The tank and pumps of a spraying drone hang from two rails; this is the right one. Datum: middle of the rail, y rearward, z up, x outward.

- Ends: it lies in square sockets that narrow from 21.3 to 20.2 mm and end at y ±290. An M5 screw enters each end from above at y ±245. A pressed-in plastic plug closes each end.
- Tank: hangs below, on M6 screws at y -74 and -166, with heads 10 mm wide. They are tightened from above.
- Pump bracket: a plate against the outer side, on M4 screws at y 105 and 165, with heads 7 mm wide. They go in from the inner side.
- Load: 80 N down at each tank screw in a full-thrust climb; the pumps add little.
- Chemical mist and daily washing.
- 2,000 a year.

The sockets suit a 20 mm square bar, and the loads are small, so the rail is stock 6061-T6 tube with a 1.5 mm wall. It is sawn to 580 mm, drilled and anodised.

Tightening a screw right across a hollow tube would crush it. So each tank and pump screw clamps one wall only, and its head goes in through a larger hole opposite. For the tank that means 6.6 mm below and 11 mm above; for the bracket, 4.5 mm outside and 8 mm inside.

The 11 mm holes face up and let wash water in. With the ends plugged and the lower holes covered by screw heads, the rail would keep up to 4.5 mm of it, as high as the lower edge of the 8 mm holes. So it has a 5 mm drain hole through the lower wall at y -225 and another at y 225, just clear of the sockets, where the rail bends little.

The M5 screws at the ends have no wall thick enough for a thread. Their holes are countersunk for flush rivet nuts, so that nothing stands proud in the socket.

The rail bends most at the tank screw at y -74. With the ends held at y ±245 that is about 13 N m. The two holes there leave a section modulus of some 380 mm³, which gives 34 MPa. That is far below the alloy's yield of about 270 MPa.

CAD program (build123d, mm):

```python
"""Payload rail right. Each screw for tank and pump bracket clamps one wall, and is reached through the other"""

import math
from build123d import *

CLEAR = {3: 3.4, 3.5: 3.9, 4: 4.5, 4.8: 5.3, 5: 5.5, 6: 6.6}  # clearance holes
FLUSH_NUT = (7, 8.4)  # hole and countersink for an M5 rivet nut
FRAME_Y = 290
END_DEPTH = 36
COLLAR = 18
RAIL = 20
RAIL_WALL = 1.5
LEG_Y = FRAME_Y - END_DEPTH
TANK_Y = -120
TANK_NUT_Y = 46
KEY_HOLE = 11
PUMP_Y = 135
BRACKET_SCREW_Y = 30
DRAIN_D, DRAIN_Y = 5, 225  # just clear of the sockets
CUT = Mode.SUBTRACT


def tan(angle):
    return math.tan(math.radians(angle))


def outline(corners, r=0, inset=0):
    """A face through corners (x, y) or (x, y, radius), rounded by r and drawn in by inset."""
    if sum(a[0] * b[1] - a[1] * b[0] for a, b in zip(corners, corners[1:] + corners[:1])) < 0:
        corners = corners[::-1]
    points, turns = [Vector(*c[:2]) for c in corners], []
    for k, p in enumerate(points):
        a, b = (p - points[k - 1]).normalized(), (points[(k + 1) % len(points)] - p).normalized()
        half = math.atan2(a.cross(b).Z, a.dot(b)) / 2
        inward = Vector(0, 0, 1).cross(a + b).normalized()
        p += inward * inset / math.cos(half)
        radius = corners[k][2] if len(corners[k]) > 2 else r
        radius = radius and max(radius - inset * math.copysign(1, half), 1.5)
        run, bulge = radius * abs(math.tan(half)), math.copysign(radius / math.cos(half) - radius, half)
        turns.append((p - a * run, p + inward * bulge, p + b * run))
    edges = []
    for turn, following in zip(turns, turns[1:] + turns[:1]):
        if turn[0] != turn[2]:
            edges.append(Edge.make_three_point_arc(*turn))
        if turn[2] != following[0]:
            edges.append(Edge.make_line(turn[2], following[0]))
    return Face(Wire(edges))


def oblong(w, h, x=0, y=0):
    return [(x - w / 2, y - h / 2), (x + w / 2, y - h / 2), (x + w / 2, y + h / 2), (x - w / 2, y + h / 2)]


def rect(w, h, r=0, x=0, y=0):
    return outline(oblong(w, h, x, y), r)


def across(face, plane, length, mode=Mode.ADD):
    """Extrudes a face evenly to both sides of a plane."""
    add(Solid.extrude(plane.offset(-length / 2) * face, plane.z_dir * length), mode=mode)


def turned(profile, mode=Mode.ADD):
    """Revolves corners (radius, z) about z."""
    add(Solid.revolve(Plane.XZ * outline(profile), 360, Axis.Z), mode=mode)


def post(d, z0, z1, draft=0, mode=Mode.ADD):
    """A round boss, d across at z0, narrowing toward z1 by the draft."""
    turned([(0, z0), (d / 2, z0), (d / 2 - abs(z1 - z0) * tan(draft), z1), (0, z1)], mode)


def bore(d, z0, z1, draft=0):
    post(d, z0, z1, draft, CUT)


def flush_nut_hole(z):
    hole, sink = (d / 2 for d in FLUSH_NUT)
    turned([(0, z), (sink, z), (hole, z + hole - sink), (hole, z - 3), (0, z - 3)], CUT)


def at(point, z=(0, 0, 1), x=None):
    """The place at a point, with its z and x axes."""
    return Plane(point, x_dir=x, z_dir=z).location


side = 1

with BuildPart() as rail:
    across(rect(RAIL, RAIL), Plane.XZ, 2 * FRAME_Y)
    across(rect(RAIL - 2 * RAIL_WALL, RAIL - 2 * RAIL_WALL), Plane.XZ, 2 * FRAME_Y, CUT)
    with Locations((0, LEG_Y - COLLAR / 2), (0, COLLAR / 2 - LEG_Y)):
        flush_nut_hole(RAIL / 2)
    with Locations((0, TANK_Y + TANK_NUT_Y), (0, TANK_Y - TANK_NUT_Y)):
        bore(CLEAR[6], -RAIL, 0)
        bore(KEY_HOLE, 0, RAIL)
    with Locations([at((0, PUMP_Y + y, 0), (side, 0, 0)) for y in (-BRACKET_SCREW_Y, BRACKET_SCREW_Y)]):
        bore(CLEAR[4], 0, RAIL)
        bore(8, 0, -RAIL)
    with Locations((0, -DRAIN_Y), (0, DRAIN_Y)):  # drains in the lower wall
        bore(DRAIN_D, -RAIL, 0)

result = rail.part
```
